At a welding robot's tool flange, the conduit with the gun's cables and hoses ends in a split clamp. This is the removable half.

Datum: conduit axis, which runs along y; x away from the fixed half.
- Fixed half: flat face at x = 0, 40 wide along y, with M6 threads at z = ±35 and a half-round seat.
- Conduit: 52 mm outside, corrugated plastic, gripped over 20 mm of the width.
- Over the other 20 mm the clamp grips a rubber sleeve, also 52 mm, round the bare cables.
- Plates of the spool stand at z = 50 and z = −45 and reach out to x = 51. The part must stay inside them.
- Pull on the conduit: 200 N, with twisting as the wrist turns.
- It comes off whenever the cables are renewed.
- 400 a year.

The cap is a block with a half-round groove and two screw holes. At 400 a year that is quickly milled from 6061-T6, with no tooling to pay for, and aluminium spares the wrist some weight.

The groove matches a 51.2 mm bore, 0.8 mm less than conduit and sleeve, so closing the screws squeezes both. One plain groove across the full 40 mm serves the two, because they have the same outside diameter.

The block is 86 mm high, which leaves 2 mm to the lower plate and 7 mm to the upper. It is 37 mm deep, so its back lies 14 mm inside the plates' edges, where knocks won't reach it. Behind the groove 11.4 mm of metal remains.

The screws pass right through from the back in 6.6 mm holes, where a key can reach them. The outer corners have a 2 mm radius, and the cap is painted.

The part in FreeCAD (millimetres):

```python
"""Eye cap. Its origin is the wrist centre: the conduit's axis lies at x = 123, z = -285, and the middle of the cap's width at y = -30."""

import math
import FreeCAD as App
import Part
from FreeCAD import Vector

CLEAR = {3: 3.4, 4: 4.5, 5: 5.5, 6: 6.6, 8: 9, 10: 11, 12: 13.5, 16: 17.5, 20: 22}

EYE_AT, EYE_Y, EYE_WIDTH = (123, -285), -30, 40
EYE_CAP_SCREWS = [(EYE_Y, EYE_AT[1] + 70 / 2), (EYE_Y, EYE_AT[1] - 70 / 2)]
CONDUIT_D = 51.2  # inside its clamps, which squeeze the 52 mm conduit


def eye_half(back, low, high, corner):
    """Half of the split clamp in which the conduit ends."""
    (x, z), r = EYE_AT, CONDUIT_D / 2
    floor = x + math.copysign(r, back - x)
    y = EYE_Y - EYE_WIDTH / 2
    bore = Part.Arc(Vector(x, y, z - r), Vector(floor, y, z), Vector(x, y, z + r)).toShape()
    sides = Part.makePolygon([
        Vector(x, y, z + r),
        Vector(x, y, high),
        Vector(back, y, high),
        Vector(back, y, low),
        Vector(x, y, low),
        Vector(x, y, z - r),
    ])
    half = Part.Face(Part.Wire([bore] + sides.Edges)).extrude(Vector(0, EYE_WIDTH, 0))
    back_edges = [e for e in half.Edges
                  if abs(e.CenterOfMass.x - back) < 1e-3 and abs(e.CenterOfMass.y - EYE_Y) < 1e-3]
    return half.makeFillet(corner, back_edges)


EYE_CAP_X = 160
piece = eye_half(EYE_CAP_X, EYE_AT[1] - 43, EYE_AT[1] + 43, 2)
for y, z in EYE_CAP_SCREWS:
    piece = piece.cut(Part.makeCylinder(CLEAR[6] / 2, EYE_CAP_X - EYE_AT[0], Vector(EYE_AT[0], y, z), Vector(1, 0, 0)))

result = piece
Part.show(result)
```
